This plate is the inner wall of a toy robot's wheel gearbox. It carries the inner ends of four gears.

- Datum: floor under the middle axle; x rearward, h up, o outward from the robot's centre plane, mm.
- Gears: a 5 mm journal at x 0, h 18; 3 mm spindles at (±15.5, 18) and (−6.6, 30.7). Their thrust faces start at o 24.55. Tooth forces reach 5 N, and the wheel can load the journal with 8 N; light grease.
- Motor: front face at o 21.3, with a 6.1 mm nose, 1.7 long, at (7.6, 29.9). The body is 15 mm wide and 20 mm high, so it reaches h 39.9.
- Outer wall: sockets of 2.16 mm bore open at o 30.4, at (6.5, 38.2) and (13.6, 32). A rib on its edge, x −19.5 to −18.3 and h 37 to 42, also ends at o 30.4. The wall is pushed on by hand after the gears have been stood in this plate.
- Chassis underside: h 42; 3 mm screws at o 17.7, x −9.5 and 17.4; a 1.9 mm dowel at x −15.8.
- 60,000 a year, two in each robot. The places are those of the left one; the right one is the same part turned half round, so its x points forward.

The gears have to stand up by themselves while the box is open, so their holes need length. The plate is only 1.7 mm thick, but bosses raise each bearing to 3.1 mm and end at o 24.4, which leaves the gears 0.15 mm of float. The holes are 0.15 to 0.2 mm larger than the shafts. The teeth's 5 N can add to the wheel's 8 N on the journal, but 13 N on 5 × 3.1 mm is under 1 MPa. For that, moulded ABS with grease is enough, and no bushes are needed.

Two 3.6 mm posts reach the outer wall and end in 2.2 mm pegs. These are 0.04 mm larger than their sockets, so a push by hand holds the box together until it is screwed up. A third post, flat and without a peg, meets the rib on the outer wall's edge and keeps the walls apart at that end.

At the top a 2 mm flange turns inward under the chassis. The screw heads are sunk to leave 1.1 mm, and a 2 mm hole takes the dowel. The flange is interrupted above the motor. Two pointed legs run down to 3 mm above the floor; the gears do not need them. The part is injection moulded, with one slide for the flange's holes.

The part in CadQuery (millimetres):

```python
"""Inner plate, drawn lying down: y is the brief's h, and z is its o."""

from math import cos, radians, sin, sqrt
import cadquery as cq

DRAFT, LEAST_DRAFT = 0.7, 0.55
FLANGE = 2.0
SEAT, SEAT_D = 1.1, 6.0  # under a sunk 3 x 7 screw, which then bites two diameters deep
CLEAR = {3: 3.2, 2.6: 2.8, 2.3: 2.5}
LEAD_IN = 0.3
MODULE = 0.5
SHIFT = 0.4
PINION_TEETH = 8
WHITE_TEETH = 48
BLUE_TEETH = 44
STAGE_TEETH = 18
MOTOR_NOSE = (6.1, 1.7)
AXLE_HEIGHT = 18
BORE = 3.15
BLUE_X = MODULE * (BLUE_TEETH + STAGE_TEETH) / 2
MOTOR_REACH = MODULE * ((PINION_TEETH + WHITE_TEETH) / 2 + SHIFT)
WHITE_BEARING, MOTOR_HEIGHT = 55, 29.9
WHITE_AT = (BLUE_X * (cos(radians(WHITE_BEARING)) - 1), AXLE_HEIGHT + BLUE_X * sin(radians(WHITE_BEARING)))
MOTOR_AT = (WHITE_AT[0] + sqrt(MOTOR_REACH**2 - (WHITE_AT[1] - MOTOR_HEIGHT) ** 2), MOTOR_HEIGHT)
INNER_PLATE, OUTER_PLATE = (21.3, 23), (32.6, 34.4)
PLATE_HALF = 19.5
BEARING_FACE = 24.4
GREEN_JOURNAL = (5, 20)
PLATE_POSTS, POST_END, POST_PEG = [(6.5, 38.2), (13.6, 32)], OUTER_PLATE[0] - 2.2, (2.2, 2.4)
INNER_SCREWS = [(-9.5, 17.7), (17.4, 17.7)]
INNER_DOWELS = [(-15.8, 17.7)]
DOWEL_HOLE = 2
INNER_FLANGE = 14.4
INNER_END = 21.5
UNDER = 42


def box(x0, x1, y0, y1, z0, z1, draft):
    """A block drawn from z0 to z1, narrowing toward z1 by the draft."""
    base = cq.Workplane("XY", origin=((x0 + x1) / 2, (y0 + y1) / 2, z0))
    return base.rect(x1 - x0, y1 - y0).extrude(z1 - z0, taper=draft)


AXLE = (0, AXLE_HEIGHT)
BLUE_PINS = [(side * BLUE_X, AXLE_HEIGHT) for side in (-1, 1)]
FLANGE_UNDER = UNDER - FLANGE


def flange_holes(places, d):
    """For the screws, and for the chassis's dowels."""
    return cq.Workplane("XZ", origin=(0, UNDER + 1, 0)).pushPoints(places).circle(d / 2).extrude(FLANGE + 2)


def screw_seat(at):
    """The recess for a screw's head in a flange; it is open toward -z, where the mould leaves."""
    (x, z), r = at, SEAT_D / 2
    floor = UNDER - SEAT
    return (
        cq.Workplane("XZ", origin=(0, floor, 0))
        .polyline([(x - r, z + r), (x + r, z + r), (x + r + 0.1, z - 6), (x - r - 0.1, z - 6)])
        .close()
        .extrude(floor - (FLANGE_UNDER - 0.5))
        .edges("|Y")
        .edges(">Z")
        .fillet(r - 0.05)
        .rotate((x, floor, z), (x + 1, floor, z), LEAST_DRAFT)
    )


def make_inner_plate():
    """It lies flat while the gears are stood in its bosses; the outer plate is then pressed down on its posts."""
    back, face = INNER_PLATE
    plate = [(-PLATE_HALF, UNDER), (-PLATE_HALF, 1.2), (-4, 13), (4, 13), (PLATE_HALF, 1.2), (PLATE_HALF, 33), (INNER_END, 37), (INNER_END, UNDER)]
    part = (
        cq.Workplane("XY", origin=(0, 0, back))
        .polyline(plate)
        .close()
        .extrude(face - back)
        .edges("|Z")
        .edges(cq.selectors.BoxSelector((-5, 12, back - 1), (5, 14, face + 1)))
        .fillet(4)
        .edges("|Z")
        .edges("<Y")
        .fillet(1.8)
    )
    for x0, x1 in ((-PLATE_HALF, -1), (12.5, INNER_END)):
        part = part.union(box(x0, x1, FLANGE_UNDER, UNDER, back, INNER_FLANGE, LEAST_DRAFT))

    on_face = cq.Workplane("XY", origin=(0, 0, face))
    for places, d in (([AXLE], 7.8), ([WHITE_AT], 6), (BLUE_PINS, 7)):
        part = part.union(on_face.pushPoints(places).circle(d / 2).extrude(BEARING_FACE - face))

    for at in PLATE_POSTS:
        post = cq.Workplane("XY", origin=(*at, face)).circle(3.6 / 2).extrude(POST_END - face, taper=DRAFT)
        peg = cq.Workplane("XY", origin=(*at, POST_END)).circle(POST_PEG[0] / 2).extrude(POST_PEG[1])
        part = part.union(post).union(peg.faces(">Z").edges().chamfer(LEAD_IN))
    part = part.union(box(0.1 - PLATE_HALF, 1.6 - PLATE_HALF, 38.5, UNDER - 0.1, face, POST_END, DRAFT))

    bearings = cq.Workplane("XY", origin=(0, 0, BEARING_FACE))
    for places, d, lead in (([AXLE], GREEN_JOURNAL[0] + 0.2, LEAD_IN), (BLUE_PINS, BORE, LEAD_IN), ([WHITE_AT], BORE, 0.15)):
        part = part.copyWorkplane(bearings).pushPoints(places).cskHole(d, d + 2 * lead, 90)

    nose = MOTOR_NOSE[0] + 0.1
    behind = cq.Workplane(cq.Plane(origin=(*MOTOR_AT, back), xDir=(1, 0, 0), normal=(0, 0, -1)))
    part = part.copyWorkplane(behind).pushPoints([(0, 0)]).cskHole(nose, nose + 2 * LEAD_IN, 90)

    part = part.cut(flange_holes(INNER_SCREWS, CLEAR[3])).cut(flange_holes(INNER_DOWELS, DOWEL_HOLE))
    for at in INNER_SCREWS:
        part = part.cut(screw_seat(at))
    return part


result = make_inner_plate()
```
